The piston and rod of the hand-driven cylinder that moves a toy arm's wrist by water.

- Barrel: parallel bore of 13 mm, 39 mm deep. A collar at its mouth reaches 1.6 mm further and is cut to suit the rod's section.
- Lever: a 4 mm pin across a slot 4.6 mm wide.
- Travel: the pin's centre moves between 54 and 87.5 mm from the barrel's bottom. At 54 mm the wrist is at its end, and this part must stop the lever there.
- The piston stays inside the barrel over the whole travel.
- Thrust up to 100 N at the inner stop. It also pulls, by suction.
- Tight at 0.7 MPa with tap water, with little drag.
- Needed: 50,000 a year.

Since the rod has to stop the lever, its length is the stop: 54 mm from the piston's wet face to the pin's centre, so the piston bottoms exactly there. At the other end of the travel the 4.6 mm piston still ends 0.9 mm inside the barrel.

Piston, rod and eye are one moulding in acetal, which is stiff and slides well on pin and collar. The rod is a flat blade, 3.6 mm thick for the lever's slot and 7.4 mm high, with an even section that cools well. Pinned at both ends it would buckle at about 260 N, against 100 N.

The piston is 12.8 mm across. Its groove has a root of 9.6 mm and holds a 9.5 × 2 O-ring, which leaves a gap of 1.7 mm and squeezes the cord by 15%: enough to seal, with little drag. A pocket in the wet face keeps the piston from sinking.

The model, in CadQuery:

```python
"""Wrist master rod."""

import cadquery as cq

DRAFT, SLIGHT = 1, 0.6  # degrees: walls; holes, ribs and bosses
PIN_HOLE = 4.2
EYE_D = 7.4
MASTER_BORE = 13
WRIST_MASTER_ROD = 54
BARREL_END = 1.4
BLADE_T, PISTON_L, PISTON_PLAY = 3.6, 4.6, 0.1
GROOVE_W = 2.5
GLAND = 1.7


def plate(outline, half, draft=DRAFT):
    """A plate on both sides of its parting plane."""
    return outline.extrude(half, taper=draft).mirror("XY", union=True)


def pin_hole(at, d, half):
    """Cored from both sides, narrowest on the parting plane."""
    return cq.Workplane("XY").pushPoints([at]).circle(d / 2).extrude(half, taper=-SLIGHT).mirror("XY", union=True)


def piston(bore_d):
    """Its wet face is at x = 0; an O-ring lies in the groove"""
    r, root, land = bore_d / 2 - PISTON_PLAY, bore_d / 2 - GLAND, (PISTON_L - GROOVE_W) / 2
    body = (
        cq.Workplane("XY")
        .polyline([
            (0, 0), (0, r - 0.3), (0.3, r), (land, r), (land, root),
            (land + GROOVE_W, root), (land + GROOVE_W, r), (PISTON_L, r), (PISTON_L, 0),
        ])
        .close()
        .revolve(360, (0, 0, 0), (1, 0, 0))
    )
    return body.cut(piston_core(bore_d))


def piston_core(bore_d):
    r = bore_d / 2 - GLAND - BARREL_END
    return (
        cq.Workplane("XY")
        .polyline([(0, 0), (0, r), (PISTON_L - 1.8, r - 0.2), (PISTON_L - 1.8, 0)])
        .close()
        .revolve(360, (0, 0, 0), (1, 0, 0))
    )


bore_d = MASTER_BORE
length = WRIST_MASTER_ROD

blade = (
    cq.Workplane("XY")
    .moveTo(PISTON_L - 1, -EYE_D / 2)
    .lineTo(length, -EYE_D / 2)
    .threePointArc((length + EYE_D / 2, 0), (length, EYE_D / 2))
    .lineTo(PISTON_L - 1, EYE_D / 2)
    .close()
)

rod = (
    piston(bore_d)
    .union(plate(blade, BLADE_T / 2))
    .cut(pin_hole((length, 0), PIN_HOLE, 3))
)

result = rod
```
